Two hundred of these sheets, 100 mm in all, make the iron core of a squirrel-cage rotor; with 1,500 motors a year, that is 300,000 sheets. The core turns at 4,050 rpm in a stator with a 62 mm bore and 24 slots, and passes up to 26 N m to a knurled shaft seat of 25.03 mm. Conducting bars will be cast through the finished stack under pressure, with the sheets turned step by step by 15° over its length, and molten metal must not escape at the outside.

The gap to the stator decides the outside. A 61.4 mm sheet leaves 0.3 mm: a small gap saves magnetising current, but the bearings' play and the shaft's bending must fit within it.

There are 22 slots, not 24, because equal numbers on both sides let the teeth lock at standstill. Each is 9.4 mm deep and 3.4 mm wide with round ends, which molten metal fills well, and about 2.9 mm of tooth remain at the narrowest. The slots are closed by a 1 mm bridge that keeps the metal in; at 4,050 rpm the bars pull on it with less than 1 N per millimetre of length.

The 25 mm bore presses onto the seat with 0.03 mm of grip, besides the knurl. Inside the slots 7.8 mm of iron remain for the flux. The sheet is 0.5 mm M400-50A, and this quantity pays for a progressive die.

CAD program (build123d, mm):

```python
"""Rotor lamination."""

from build123d import *

LAMINATION = 0.5
STATOR_BORE = 62
AIR_GAP = 0.3
CORE_BORE, BARS, BAR_W, BAR_L, BRIDGE = 25, 22, 3.4, 9.4, 1  # the core's seat on the shaft is knurled
ROTOR_R = STATOR_BORE / 2 - AIR_GAP
BAR_R = ROTOR_R - BRIDGE - BAR_L / 2

with BuildPart() as lamination:
    with BuildSketch():
        Circle(ROTOR_R)
        Circle(CORE_BORE / 2, mode=Mode.SUBTRACT)
        with PolarLocations(BAR_R, BARS):
            SlotOverall(BAR_L, BAR_W, mode=Mode.SUBTRACT)
    extrude(amount=LAMINATION)

result = lamination.part
```
